Closes the left end of an aircraft's centre wing, where the outer panel plugs in and a rotor boom hangs. Datum: joint face, x inboard; y aft from the leading edge; z up from the chord line.
- Aerofoil 240 x 28, skins 0.9 thick.
- Carbon sleeves end here: 16 mm at y 58, z 4.9; 10 mm at y 140, z 6.7. They must line up with the panel's tubes.
- Panel's tongue, 12 wide, 6 high, 14 long, at y 165, z 4.4; an M3 screw from above locks it at x 7.3.
- Connector socket 10 x 4.5, 8 deep, at y 84, z 6.2.
- Boom underneath: M4 screws at x 23.4, y 72 and 152; D-sub socket 12.5 x 39, 14 deep, at x 13.4, y 112.
- Loads: boom 60 N up; panel 280 N on the 16 mm sleeve's mouth.
- Sun and dew. 200 a year.

Seats, pockets and threads lie in three directions inside a curved outline. At 200 a year that suits a print, in ASA because it stands the sun.

The boom's screws set the thickness: they sit 23.4 mm in, and 30 mm leaves 6.6 mm behind their axes. They take M4 heat-set inserts in 5 mm holes, close beside the two sleeves, so the boom's 60 N passes straight into the tubes. The main sleeve's 280 N spreads over 16 x 30 mm, 0.6 MPa.

The panel's tubes slide in the sleeves, and printed holes aren't true enough to line these up, so the seats are reamed to 16.1 and 10.1 mm in a jig and the sleeves glued in. The tongue's pocket has 0.2 mm of play at each side. The lock screw has a 3.4 mm hole and a sunk seat for its head.

The block stays solid round tubes, screws and tongue. Between them it is hollowed, with 1.6 mm walls under the skins. It stops at y = 208.

The model, in build123d:

```python
"""End rib left."""

import functools
import math
from bisect import bisect
from typing import NamedTuple
from build123d import *

BOND = 0.1  # epoxy line under a skin
PLAY = 0.2  # round a tab, tube or plug that is glued in
SEAM = 0.6  # gap round the hatch and between panels
BUTT = 0.2  # a panel's root rib stands so far out of its skins
M3_CLEAR = 3.4
BIG_INSERT_D, BIG_INSERT_L = 5, 6  # heat-set insert M4x6
CHORD, THICK, LIFT = 240, 28, 3  # LIFT: height of the camber line at the hinge
JOINT_X = 275  # end of the centre wing
CENTRE_WALL = 0.9
END_RIB_W = 30
HARD_X, HARD_Y, HARD_D, HARD_HOLE = 252, (72, 152), 11, 4.5  # two M4 hard points a side take a lift boom, beside the sleeves
LIFT_SOCKET, LIFT_SOCKET_AT = (12.5, 39, 14), (262, 112)  # D-sub 7W2 in the wing's underside
REAR_TUBE_Y = 140
REAR_TUBE_D = 7.7
JOINER_L = 150
SLEEVES = (16, 10)
SEAT_PLAY = 0.1
LEAD_Y = 84
FLAP, HINGE_H, EDGE_H = 30, 4.5, 0.7  # hinge to trailing edge; half thickness at the hinge and at the edge
ROOT_W = 12
TONGUE = (14, 12, 6)
LOCK_X = 7.5
PLUG, PLUG_PLAY = (8, 10, 4.5), 0.3  # wing plug
BLOCK_WALL = 1.6
BLOCK_END = 208


class Panel(NamedTuple):
    """A tapered flying surface: x from its root, y aft, z up. Pairs are (root, end)."""
    length: float
    nose: tuple
    tail: tuple
    thick: tuple
    lift: float
    wall: float
    cap: tuple  # length of the tip, and how far its leading edge sweeps back
    spar: tuple  # y, diameter, inner end, outer end
    ribs: tuple  # x; all but the last only carry the hinge
    stations: tuple  # the ribs' numbers
    flap_x: float  # inner end of the control surface
    horn_x: float
    plug_y: float
    tongue_y: float


WING = Panel(845, (0, 0), (CHORD, 120), (THICK, 15), LIFT, 0.5, (30, 45), (58, 13.9, -JOINER_L, 484), (362.5, 603, 843.5), (3, 5, 7), 364, 430, LEAD_Y, 165)
TAIL = Panel(236, (3, 70), (176, 197), (19, 14), 0, 0.5, (33, 36), (71, 8, -19, 163), (234.5,), (4,), ROOT_W, 72, 90, 112)


def smooth(xs, ys):
    """A curve through the points that never overshoots them."""
    rates = [(b - a) / (q - p) for p, q, a, b in zip(xs, xs[1:], ys, ys[1:])]
    slopes = [rates[0], *(2 * a * b / (a + b) if a * b > 0 else 0 for a, b in zip(rates, rates[1:])), rates[-1]]

    def curve(x):
        k = min(max(bisect(xs, x) - 1, 0), len(rates) - 1)
        h = xs[k + 1] - xs[k]
        t = (x - xs[k]) / h
        return (1 + 2 * t) * (1 - t) ** 2 * ys[k] + t * (1 - t) ** 2 * h * slopes[k] + t * t * (3 - 2 * t) * ys[k + 1] + t * t * (t - 1) * h * slopes[k + 1]
    return curve


def steps(a, b, count):
    return [a + (b - a) * k / count for k in range(count + 1)]


def spline(points):
    return Edge.make_spline([Vector(p) for p in points], parameters=list(range(len(points))))


def band(first, second):
    """The closed outline between two curves that run the same way."""
    a, b = spline(first), spline(second[::-1])
    return Wire([a, Edge.make_line(a @ 1, b @ 0), b, Edge.make_line(b @ 1, a @ 0)])


def foil(chord, thick, lift, side, inset=0.0):
    """Upper (side 1) or lower (-1) curve of a four-digit aerofoil that ends in the wedge which all control surfaces share."""
    fore = chord - FLAP

    def naca(u):
        return 5 * thick * (0.2969 * math.sqrt(u) - 0.126 * u - 0.3516 * u ** 2 + 0.2843 * u ** 3 - 0.1015 * u ** 4)

    def height(s):
        if s >= fore:
            return (lift + side * (HINGE_H - EDGE_H)) * (chord - s) / FLAP + side * EDGE_H
        return lift * s * (chord - s) / (fore * FLAP) + side * (naca(s / chord) + (HINGE_H - naca(fore / chord)) * (s / fore) ** 3)

    points = [(inset, 0)]
    for s in [fore * u * u for u in steps(0, 1, 16)[1:]] + [chord - FLAP / 2, chord]:
        slope = (height(s + 0.01) - height(s - 0.01)) / 0.02
        shift = side * inset / math.hypot(1, slope)
        points.append((s + shift * slope * (s < fore), height(s) - shift))
    return points


def height_on(points, y):
    return smooth([p[0] for p in points], [p[1] for p in points])(y)


def taper(panel, pair, x):
    return pair[0] + (pair[1] - pair[0]) * x / panel.length


def section(panel, x, side, inset=0.0):
    """One curve (y, z) of a panel at x."""
    ends = [[(nose + s, z) for s, z in foil(tail - nose, thick, panel.lift, side, inset)] for nose, tail, thick in zip(panel.nose, panel.tail, panel.thick)]
    return [(taper(panel, (a[0], b[0]), x), taper(panel, (a[1], b[1]), x)) for a, b in zip(*ends)]


def camber(panel, x, y):
    return sum(height_on(section(panel, x, side), y) for side in (1, -1)) / 2


def hinge_y(panel, x):
    return taper(panel, panel.tail, x) - FLAP


def spar_at(panel):
    return panel.spar[0], camber(panel, panel.spar[3] / 2, panel.spar[0])


def closed(upper, lower):
    """An aerofoil's outline from its two curves, which share their first point."""
    a, b = spline(upper), spline(lower[::-1])
    return Wire([a, Edge.make_line(a @ 1, b @ 0), b])


def lift_window(grow):
    """The lift socket as seen from above, in the wing's frame."""
    with BuildSketch() as outline:
        with Locations(LIFT_SOCKET_AT):
            RectangleRounded(LIFT_SOCKET[0] + 2 * grow, LIFT_SOCKET[1] + 2 * grow, 2 + grow)
    return outline.sketch


REAR_TUBE = (REAR_TUBE_Y, camber(WING, 0, REAR_TUBE_Y))


def rib_outline(upper, lower, end):
    """The face between two curves, cut off square at end."""
    with BuildSketch() as outline:
        add(Face(closed(upper[:-1], lower[:-1])))
        with Locations((end, 0)):
            Rectangle(100, 100, align=(Align.MIN, Align.CENTER), mode=Mode.SUBTRACT)
    return outline.sketch


def tongue_z(panel):
    return camber(panel, 0, panel.tongue_y) - (1.5 if panel is WING else 0)


def plug_at(panel):
    return panel.plug_y, camber(panel, 0, panel.plug_y)


def root_pockets(panel, curves):
    """What is left hollow in the blocks at a panel's root."""
    spans = [(curves[0][0][0] + 5, panel.spar[0] - panel.spar[1] / 2 - 3), (panel.tongue_y + 8, min(hinge_y(panel, 0) - 4, BLOCK_END - 4))]
    spans += [(panel.plug_y + 7, REAR_TUBE_Y - 7)] * (panel is WING)
    with BuildSketch() as pockets:
        for a, b in spans:
            upper, lower = ([(y, height_on(curve, y) - side * BLOCK_WALL) for y in steps(a, b, 8)] for curve, side in zip(curves, (1, -1)))
            add(Face(band(lower, upper)))
    return pockets.sketch


def tube_seats(panel, sleeved=False):
    """Place and diameter of each tube's seat in a block at a panel's root."""
    if panel is TAIL:
        return [(spar_at(panel), panel.spar[1] + PLAY)]
    return [(place, round(d + SEAT_PLAY, 1)) for place, d in zip((spar_at(panel), REAR_TUBE), SLEEVES if sleeved else (panel.spar[1], REAR_TUBE_D))]


def root_holes(panel, sleeved=False):
    """Seats of the tubes and the plug."""
    with BuildSketch() as holes:
        for place, d in tube_seats(panel, sleeved):
            with Locations(place):
                Circle(d / 2)
        with Locations(plug_at(panel)):
            Rectangle(PLUG[1] + PLUG_PLAY, PLUG[2] + PLUG_PLAY)
    return holes.sketch


def lock_z(panel):
    """The face that the lock screw's head bears on."""
    return tongue_z(panel) + TONGUE[2] / 2 + 3.5


def root_socket(panel, depth):
    """What the part that a panel plugs into leaves free: the tongue's pocket and the lock screw's hole."""
    with BuildPart() as room:
        with Locations((0, panel.tongue_y, tongue_z(panel))):
            Box(depth, TONGUE[1] + 2 * PLAY, TONGUE[2] + PLAY, align=(Align.MAX, Align.CENTER, Align.CENTER))
        with Locations((-LOCK_X, panel.tongue_y, tongue_z(panel))):
            Cylinder(M3_CLEAR / 2, 20, align=(Align.CENTER, Align.CENTER, Align.MIN))
        with Locations((-LOCK_X, panel.tongue_y, lock_z(panel))):
            Cylinder(3.3, 10, align=(Align.CENTER, Align.CENTER, Align.MIN))
    return room.part


def under_wing(y):
    return height_on(foil(CHORD, THICK, LIFT, -1), y)


def hard_points():
    """The faces that a lift boom is screwed against, in the outer panel's frame; z points out of the holes."""
    return [Pos(HARD_X - JOINT_X - SEAM, y, round(under_wing(y) - 0.8, 1)) * Rot(180, 0, 0) for y in HARD_Y]


@functools.cache
def make_end_rib_left():
    """Closes the centre wing, and leads a lift boom's load into both sleeves. Here x runs outboard, against the brief's x, and the joint face lies at x = -0.2."""
    curves = [foil(CHORD, THICK, LIFT, side, CENTRE_WALL + BOND) for side in (1, -1)]
    with BuildPart() as rib:
        with BuildSketch(Plane.YZ.offset(-BUTT)):
            add(rib_outline(*curves, BLOCK_END))
            add([root_holes(WING, sleeved=True), root_pockets(WING, curves)], mode=Mode.SUBTRACT)
        extrude(amount=-END_RIB_W)
        add(root_socket(WING, END_RIB_W + 1), mode=Mode.SUBTRACT)
        with Locations(*hard_points()):
            Cylinder(HARD_D / 2, 3, align=(Align.CENTER, Align.CENTER, Align.MAX))
            CounterBoreHole(HARD_HOLE / 2, BIG_INSERT_D / 2, BIG_INSERT_L + 1)
        extrude(lift_window(PLAY / 2).moved(Pos(-JOINT_X - SEAM, 0, 2)), amount=-THICK, mode=Mode.SUBTRACT)
    return rib.part


result = make_end_rib_left()
```
